- Job: hold a mitre gear still on a yoke cheek while a second gear walks round it.
- Datum: the cheek's inner face. The cheek is 8 mm thick aluminium with an 18 mm bore and four 4.2 mm screw holes on a 26 mm circle.
- The gear's back lies 5 mm inside the datum. Its hub is 40 mm across, and two 4.2 mm holes, 7 mm deep, sit in its back on a 28 mm circle.
- A 12 mm axle with a 4 mm key runs through everything. Its 16 mm head, 2 mm thick, must end flush with the cheek's outer face and clamp the stack.
- Torque from gear to cheek: 36 N m at peak, either way, without play.
- Needed: two a year, indoors.

The gear's torque has to cross 5 mm of hub into the cheek. Two 4 mm dowels on the 28 mm circle run from the gear through the hub into the cheek and take 1,290 N each, 102 MPa in shear. The gear's holes are 0.2 mm wider than the dowels, so the dowels' tips are bedded there in gap-filling retaining compound, which takes up the play. The hub is turned from 42CrMo4, and its dowel holes are reamed 3.98 mm together with the cheek.

The disc is 44 mm across. A cup 2.5 mm deep and 40.04 mm wide centres the gear, which is bonded in; the wall round it is 2 mm. Four M4 threads on 26 mm only hold the hub against the cheek.

A 17.96 mm boss fits the cheek's bore. It is 6 mm long in an 8 mm cheek, which leaves 2 mm for the axle's head to bear on steel. The keyway lines the hub up with the axle.

CAD program (CadQuery, mm):

```python
"""Arm gear hub."""

import cadquery as cq

LEAD_IN, SPACER_EDGE = 0.5, 0.3
LOCATE = 0.04  # across a pilot, boss or cap that a machined bore locates
KEY = dict(width=4, way=1.8)  # DIN 6885, for a 12 mm shaft
CHEEK_IN = 45
HUB_FLANGE, HUB_BOSS, HUB_CIRCLE = 5, 6, 26
HUB_DOWEL = 4
HUB_DOWEL_CIRCLE = 28
HUB_DOWEL_SEAT = HUB_DOWEL - 0.02  # reamed through hub and cheek screwed together, and tight in both
HUB_CUP, BOND = 2.5, 0.04  # the fixed gear is bonded into a cup on its hub
ARM_JOINT = dict(back=40, gear_hub=40, axle=12, hub=(44, 18 - LOCATE))

joint = ARM_JOINT
back = joint["back"] - CHEEK_IN
start = back - HUB_CUP
flange, boss = (d / 2 for d in joint["hub"])
bore = joint["axle"] / 2
cup = (joint["gear_hub"] + BOND) / 2

# The turned piece in (radius, z), with the gear's cup at its back
hub = (
    cq.Workplane("XZ")
    .polyline([
        (cup + LEAD_IN, start),
        (flange - SPACER_EDGE, start),
        (flange, start + SPACER_EDGE),
        (flange, -SPACER_EDGE),
        (flange - SPACER_EDGE, 0),
        (boss, 0),
        (boss, HUB_BOSS - SPACER_EDGE),
        (boss - SPACER_EDGE, HUB_BOSS),
        (bore + SPACER_EDGE, HUB_BOSS),
        (bore, HUB_BOSS - SPACER_EDGE),
        (bore, back),
        (cup, back),
        (cup, start + LEAD_IN),
    ])
    .close()
    .revolve(360, (0, 0), (0, 1))
)

keyway = (
    cq.Workplane("XY")
    .box(bore + KEY["way"], KEY["width"], HUB_BOSS - back, centered=(False, True, False))
    .translate((0, 0, back))
)
screws = cq.Workplane("XY").polarArray(HUB_CIRCLE / 2, 0, 360, 4).circle(4 / 2).extrude(-HUB_FLANGE)
dowels = (
    cq.Workplane("XY")
    .polarArray(HUB_DOWEL_CIRCLE / 2, 45, 360, 2)
    .circle(HUB_DOWEL_SEAT / 2)
    .extrude(-HUB_FLANGE)
)

result = hub.cut(keyway).cut(screws).cut(dowels)
```
